- Upright at each corner of a clean bench. It guides a sliding glass pane and, separately, the pane's counterweight.
- Datum: u outward from the chamber's side face, v inward from the long outer wall.
- Pane: 5 mm thick, middle at v = 17.5, edge at u = 41.7 mm. Corner shoes, 9 mm thick, reach u = 43.7 mm and slide on the guide.
- A foam strip on each side presses the glass by 0.4 mm. It has a 4.8 x 0.8 mm base and a 2.6 mm nose, is 4.5 mm high, and is renewed from above.
- Rope clamp on the pane: u 11 to 37, v 9.7 to 32.5 mm.
- Weight: 38.1 mm square, centred at u = 24, v = 67.5 mm.
- The side wall's sheet fills u 0 to 1.2 mm from v = 37 mm inward. Free room ends at u = 47.5, v = 130 mm.
- Height between foot pad and pulley bracket: 890 mm. The bracket presses down with up to 100 N.
- 70% ethanol, 10 to 35 °C. A germicidal lamp in the chamber, 254 nm, shines on the guide's visible face.
- 1600 a year.

The same section is needed over the whole height, so this is an extruded PVC profile, sawn to 890 mm. PVC stands the ethanol. The lamp yellows and embrittles plain PVC, so the profile must be ordered in a white window grade, UV-stabilised with titanium dioxide. Even that yellows and chalks at its surface; how fast under this lamp is untested. The ends are plain, so one length, turned end for end, fits all four corners.

The pane enters between two lips 9 mm apart, with 2 mm free on each side. Each lip has a T-slot, 3.2 mm wide at its mouth and 5.2 mm behind. The strip slides in from above, and its nose stands out 2.4 mm, which gives the 0.4 mm of pressure. The pulley bracket covers the slots, so to renew a strip it comes off first, with the pane shut and the weight held; a raised pane would drop. Behind the lips a wider room passes clamp and shoes; its far wall leaves the shoes 0.5 mm.

The weight has a closed shaft of its own, 40.5 mm square. That is 1.2 mm of play all round, and the weight cannot touch clamp or glass.

With 2.5 mm walls the section ends at u = 46.7 mm, 0.8 mm inside the free room. A 1.2 mm step behind the side wall's sheet brings the guide's visible face flush with it.

The model, in FreeCAD:

```python
"""Guide."""

import FreeCAD as App
import Part
from FreeCAD import Vector

T = 1.21
T_TOP = 1.52
T_PLATE = 4.76
WORK_Z = 890
BEARER_Z = WORK_Z - T_TOP
JAMB = 37
GLASS = 5
GLASS_V = 17.5
GLASS_PLAY = 2
SASH_H = 560
STRIP_U = 4.2
STRIP_SLOT, STRIP_MOUTH = (5.2, 2.1), (3.2, 1.1)  # its T-slot: widths and depths
TRAVEL = 310
BUFFER_T, SILL_T = 4, 6
SHUT_Z = BEARER_Z + SILL_T
PULLEY_PITCH = 50
SPACER_L = 15
BEARING_FACE = 3  # from the rope's plane to the spacer
ROPE_U = T + T_PLATE + SPACER_L + BEARING_FACE
WEIGHT_V = GLASS_V + PULLEY_PITCH
GUIDE_WALL = 2.5
BORE = 2 * (ROPE_U - T - GUIDE_WALL)
CLAMP_RISE = 16
STOP_Z = SHUT_Z + TRAVEL + SASH_H + CLAMP_RISE + BUFFER_T  # top of the guides


def guide_section():
    """Outline and weight shaft of the extruded jamb: the sash runs between two lips, its clamp and shoes in the room behind them."""
    w, near, far = GUIDE_WALL, ROPE_U - BORE / 2, ROPE_U + BORE / 2
    v0, v1, step = WEIGHT_V - BORE / 2, WEIGHT_V + BORE / 2, JAMB - 1
    flank = [(STRIP_MOUTH[0] / 2, 0), (STRIP_MOUTH[0] / 2, STRIP_MOUTH[1]), (STRIP_SLOT[0] / 2, STRIP_MOUTH[1]), (STRIP_SLOT[0] / 2, STRIP_SLOT[1])]
    lip = [(0, 0), *[(STRIP_U - a, b) for a, b in flank], *[(STRIP_U + a, b) for a, b in flank[::-1]], (2 * STRIP_U, 0), (2 * STRIP_U, 4), (w, 4)]
    front, back = [[(u, GLASS_V + s * (GLASS / 2 + GLASS_PLAY + v)) for u, v in lip] for s in (-1, 1)]
    outside = [(0, 0), (far + w - 1.5, 0), (far + w, 1.5), (far + w, v1 + w), (T, v1 + w), (T, step), (0, step)]
    room = [*back, (w, step - w), (near, step - w), (near, v0 - w), (far, v0 - w), (far, w), (w, w), *front[::-1]]
    return outside, room, [(near, v0), (far, v0), (far, v1), (near, v1)]


def prism(points, height):
    """Polygon extruded along Z, centred on the XY plane."""
    corners = [Vector(u, v, -height / 2) for u, v in points]
    return Part.Face(Part.makePolygon(corners + corners[:1])).extrude(Vector(0, 0, height))


outside, room, shaft = guide_section()
length = STOP_Z - SHUT_Z
guide = prism(outside + room, length).cut(prism(shaft, length))

result = guide
Part.show(result)
```
